The main valve of our bench evaporator is worked by a lever: a hub on the valve's stem, a ball knob, and this rod between them. We need 20 a year.

The rod's axis rises at 16° from the horizontal and crosses the upright stem's axis. Measured along it from that crossing:
- the hub has an M10 x 1 thread that ends 16.5 mm out
- the stem has an upright flat, 4 mm from its axis, on which the rod bears to lock the hub
- the ball's flat face lies at 102 mm and its centre at 118 mm; its insert is threaded M8, 13 mm deep.

The operator pulls with up to 60 N at the ball, across the rod. With the valve open, it sticks out at the front, so it will be knocked and leaned on, but must not stay bent. It is in plain view.

Bending decides the material. At the hub's mouth, 60 N x 101.5 mm = 6.1 N m acts on the M10 thread's 8.8 mm core: 32 x 6100/(π x 8.8³) = 91 MPa. Mild 304 yields near 205 MPa, so about 135 N at the ball would bend it, and someone leaning on the lever reaches that. Aged 17-4PH, at 725 MPa, holds to about 480 N. It also stays bright without plating.

The rod is 10 mm ground bar, so only its ends are cut. The inner end carries M10 x 1 over 12 mm. As the rod slopes, the upper edge of its chamfered end meets the stem's flat when its centre is 5.4 mm from the crossing. From there to the ball's face is 96.6 mm, the length to the shoulder. Beyond it an M8 stud 12 mm long stops 1 mm short of the bottom of the ball's thread, so the ball tightens on the shoulder.

CAD program (CadQuery, mm):

```python
"""Lever rod. Its inner end lies on z = 0, 5.4 mm out from where its axis crosses the stem's; z runs toward the ball."""

import math
import cadquery as cq

PITCH, FINE_PITCH = {2: 0.4, 3: 0.5, 4: 0.7, 5: 0.8, 6: 1, 8: 1.25}, 1
LEAD_IN = 0.8
LEVER_D = 10
BALL_AT = 118
BALL_FLAT = 16
LEVER_TIP = 5.4
BALL_STUD = 12
LEVER_L = BALL_AT - BALL_FLAT - LEVER_TIP


def section(*corners):
    """Half section of a round piece, from its corners as (diameter, z)."""
    return cq.Workplane("XZ").polyline([(d / 2, z) for d, z in corners]).close()


def relief(d, pitch):
    """Diameter and width of the relief behind an outside thread."""
    return round(d - 1.5 * pitch, 1), round(2 * max(pitch, FINE_PITCH), 1)


def stud(d, shoulder, tip, pitch=None):
    """Corners of a threaded end, from the relief at its shoulder to its chamfered tip."""
    neck, width = relief(d, pitch or PITCH[d])
    way = math.copysign(1, tip - shoulder)
    return [(neck, shoulder), (neck, shoulder + way * width), (d, shoulder + way * width), (d, tip - way * (d - neck) / 2), (neck, tip)]


top = LEVER_L + BALL_STUD
rod = (
    section((0, 0), (LEVER_D, 0), (LEVER_D, LEVER_L), *stud(8, LEVER_L, top), (0, top))
    .revolve(360, (0, 0, 0), (0, 1, 0))
    .faces("<Z")
    .edges()
    .chamfer(LEAD_IN)
)

result = rod
```
